- A quiet, slightly yielding bearing between a skateboard's steering arm and its baseplate.
- Datum: centre of the arm's ball, on the socket's axis.
- Socket in the aluminium baseplate: 16 mm across, from its mouth 6 mm below the datum to 3.5 mm above, then a 118° drill point. The mouth has a 0.5 mm countersink.
- The arm ends in a 9.5 mm round pin with a half-ball tip. It turns in the cup and leans up to 18° from the axis each way.
- Load: up to 1.1 kN sideways through the ball.
- It must stay in the socket when the arm is taken off.
- Water and grit.
- Yearly need: 100,000.

The cup has to take 1.1 kN yet give way as the pin leans, so it is moulded in TPU, which also runs quietly on bare aluminium.

Outside it copies the socket, drill point included, so the load passes straight into metal. It is 16.3 mm across up to the ball's centre, then tapers to 16 mm. The taper leads it in, and the 0.3 mm squeeze holds it there.

Inside, the dome is moulded 9.6 mm across, 0.1 mm over the ball. Pressing the cup into its socket closes the bore by about 0.35 mm, so the fitted ball has no play but a light squeeze of about 0.25 mm, in which it still turns. The bore runs straight for 2 mm past the ball's centre, so that the pin is guided as well as its tip. It then opens to 12.5 mm at the mouth. At the full 18° the pin still presses up to about 1 mm into the wall, which the soft material takes. A wider bore would ease that but guide the pin less, and a wider mouth would thin the lip, now 1.9 mm.

The model, in OpenSCAD:

```openscad
// Pivot cup.

$fn = 96;

socket_d = 16;
socket_depth = 9.5;
socket_sink = 6;
ball_d = 9.5;
pivot_play = 0.1;
pivot_sleeve = 2;
pivot_mouth = 12.5;
pivot_grip = 0.3;

dome = (ball_d + pivot_play) / 2;
eps = 0.01;

// The drilled socket about the pivot ball's centre, with the drill's 118 degree point.
// The cup is larger by its grip, behind a lead-in.
module socket_shape(grip = 0) {
    r = socket_d / 2;
    floor_z = socket_depth - socket_sink;
    rotate_extrude()
        polygon([
            [0, -socket_sink],
            [r + grip / 2, -socket_sink],
            [r + grip / 2, 0],
            [r, floor_z],
            [0, floor_z + r / tan(59)]
        ]);
}

module bore() {
    rotate_extrude()
        polygon([
            for (a = [0 : 360 / $fn : 90]) dome * [sin(a), cos(a)],
            [dome, -pivot_sleeve],
            [pivot_mouth / 2, -socket_sink],
            [pivot_mouth / 2, -socket_sink - eps],
            [0, -socket_sink - eps]
        ]);
}

module cup() {
    difference() {
        socket_shape(pivot_grip);
        bore();
    }
}

cup();
```
